Needed: 250 carriages a year for a pneumatic slide with 20 mm stroke. The carriage joins the piston rod to two guide bushes, a tool plate and a stop screw.

Datum: rod axis, y sideways, z up, x = 0 on the face toward the cylinder.

- Rod: 12 mm, flats 10 mm apart facing ±y and 4.5 mm long, M6 thread in its end. It must find its own place sideways.
- Bushes: 12 mm outside, 10 mm long, at (14.14, 14.14) and (−14.14, −14.14).
- Tool plate: butts on x = 0 from z = −34.5 to −25.5. M4 screws at y = ±17.5 and 3 mm dowels at y = ±11, all at z = −30.
- M5 stop screw at (29.7, −26.5), carrying an 8 mm bumper with a 5 mm base and 3 mm pad. Its tip stands 4 mm ahead of the carriage.
- Room: y below 37.5; where y exceeds 28.5, z below −4.3. Only 15 mm remains along x beyond the stroke, 2.1 of it taken by a stop ahead.
- Loads: 170 N at z = −34.5; 245 N at the stop.
- Low mass.

Everything hangs on one plate, 10 mm thick to match the bushes and leave running gaps at both ends. It is milled from 6061 and anodised. Bush seats, rod pocket and dowel holes are cut in one set-up, so their positions agree.

The rod's flats sit in a pocket 10.3 mm across and 3.5 mm deep. With a 6.6 mm hole for the M6 screw, the rod can shift before it is tightened.

A diagonal rib 17 mm wide joins the rod to both bushes. Pockets on either side, 8 and 9 mm deep from the front, remove about 21 g. Their 5.2 mm corner radii suit a 10 mm cutter.

An arm reaches y = 36.5 to carry the stop screw, and its top stays at z = −10, under the neighbour above. A 9 mm seat, 4.5 mm deep, sinks the bumper's base so that only 4 mm stands out; 5.5 mm of M5 thread remains behind it. The M4 heads are sunk below the front face.

The model, in CadQuery:

```python
"""Carriage. It is drawn lying on its face toward the cylinder: X, Y and Z here are the datum's y, z and x."""

from math import sqrt
import cadquery as cq

EDGE = 0.4  # chamfer on the edges of the plates
LEAD = 0.3  # lead-in at the mouth of a hole
CORNER = 0.8  # radius on the corners of the plates
CLEARANCE = {3: 3.4, 4: 4.5, 5: 5.5, 6: 6.6}
MAIN_THREAD = 6
POST_PITCH = 40
POST_AT = [(s * POST_PITCH / 2 / sqrt(2),) * 2 for s in (1, -1)]
BUSH_D = 12
PLATE_HALF, PLATE_TOP = 23.75, 26
CARRIAGE_T = 10
CARRIAGE_BOTTOM = -34.5
CARRIAGE_BEVEL = 5
ARM_END, ARM_TOP, ARM_R = 36.5, -10, 8
# takes the rod's flats with a little float
ROD_POCKET_ACROSS, ROD_POCKET_LONG, ROD_POCKET_R, ROD_POCKET_DEEP = 10.3, 13, 3.2, 3.5
# pocket below the rib that joins rod and bushes
LIGHTENING_RIM, LIGHTENING_RIB, LIGHTENING_BOTTOM, LIGHTENING_R, LIGHTENING_DEEP = 4, 17, -24, 5.2, 8
UPPER_POCKET_RIM, UPPER_POCKET_DEEP = 2.5, 9  # its fellow above the rib
STOP_AT = (29.7, -26.5)
STOP_THREAD = 5
BUMPER_SEAT = (9, 4.5)
TOOL_T = 9
TOOL_Z = CARRIAGE_BOTTOM + TOOL_T / 2
TOOL_SCREW = 4
TOOL_SCREW_PITCH = 35
TOOL_SCREW_SEAT = (7.4, 4.2)
DOWEL_D = 3
DOWEL_PITCH = 22
DOWEL_SLIP = 0.03


def pair(pitch, middle=0):
    return [middle - pitch / 2, middle + pitch / 2]


CARRIAGE_OUTLINE = [
    (-PLATE_HALF, CARRIAGE_BOTTOM), (ARM_END, CARRIAGE_BOTTOM), (ARM_END, ARM_TOP), (PLATE_HALF, ARM_TOP),
    (PLATE_HALF, PLATE_TOP), (CARRIAGE_BEVEL - PLATE_HALF, PLATE_TOP), (-PLATE_HALF, PLATE_TOP - CARRIAGE_BEVEL),
]
TOOL_SCREWS_AT = [(y, TOOL_Z) for y in pair(TOOL_SCREW_PITCH)]
DOWELS_AT = [(y, TOOL_Z) for y in pair(DOWEL_PITCH)]


def lightening_pocket():
    """A triangle below the carriage's diagonal rib."""
    y, z, rib = PLATE_HALF - LIGHTENING_RIM, LIGHTENING_BOTTOM, LIGHTENING_RIB / sqrt(2)
    return [(y, y - rib), (z + rib, z), (y, z)]


def upper_pocket():
    """A triangle above that rib."""
    y, z, rib = UPPER_POCKET_RIM - PLATE_HALF, PLATE_TOP - UPPER_POCKET_RIM, LIGHTENING_RIB / sqrt(2)
    return [(y, y + rib), (z - rib, z), (y, z)]


def pocket(corners, deep):
    """The space of a pocket with round corners, down from the top face."""
    return (
        cq.Workplane("XY", origin=(0, 0, CARRIAGE_T - deep))
        .polyline(corners).close().extrude(deep)
        .edges("|Z").fillet(LIGHTENING_R)
    )


arm_corner = cq.Vector(PLATE_HALF, ARM_TOP, CARRIAGE_T / 2)
plate = (
    cq.Workplane("XY")
    .polyline(CARRIAGE_OUTLINE).close().extrude(CARRIAGE_T)
    .edges("|Z").filter(lambda e: (e.Center() - arm_corner).Length > 1).fillet(CORNER)
    .edges(cq.selectors.NearestToPointSelector(arm_corner.toTuple())).fillet(ARM_R)
    .faces("|Z").edges().chamfer(EDGE)
)

rod_pocket = (
    cq.Workplane("XY")
    .rect(ROD_POCKET_ACROSS, ROD_POCKET_LONG).extrude(ROD_POCKET_DEEP)
    .edges("|Z").fillet(ROD_POCKET_R)
)
plate = (
    plate.cut(rod_pocket)
    .faces("<Z")
    .edges(cq.selectors.BoxSelector(
        (-ROD_POCKET_ACROSS, -ROD_POCKET_LONG, -0.1), (ROD_POCKET_ACROSS, ROD_POCKET_LONG, 0.1)
    ))
    .chamfer(LEAD)
)

plate = plate.cut(pocket(lightening_pocket(), LIGHTENING_DEEP)).cut(pocket(upper_pocket(), UPPER_POCKET_DEEP))

# holes from the face toward the cylinder; this workplane looks down, with its x along Y
dowel_hole = DOWEL_D + DOWEL_SLIP
plate = (
    plate.copyWorkplane(cq.Workplane("YX"))
    .pushPoints(POST_AT).cskHole(BUSH_D, BUSH_D + 2 * LEAD, 90)
    .pushPoints([(z, y) for y, z in DOWELS_AT]).cskHole(dowel_hole, dowel_hole + 2 * LEAD, 90)
)

# holes from the top face
rod_screw_hole = CLEARANCE[MAIN_THREAD]
seat_d, seat_depth = BUMPER_SEAT
plate = (
    plate.copyWorkplane(cq.Workplane("XY", origin=(0, 0, CARRIAGE_T)))
    .pushPoints([(0, 0)]).cskHole(rod_screw_hole, rod_screw_hole + 2 * LEAD, 90)
    .pushPoints(POST_AT).cskHole(BUSH_D, BUSH_D + 2 * LEAD, 90, depth=CARRIAGE_T / 2)
    .pushPoints(TOOL_SCREWS_AT).cboreHole(CLEARANCE[TOOL_SCREW], *TOOL_SCREW_SEAT)
    .pushPoints([STOP_AT]).hole(STOP_THREAD)
    .pushPoints([STOP_AT]).cskHole(seat_d, seat_d + 2 * LEAD, 90, depth=seat_depth)
)

result = plate
```
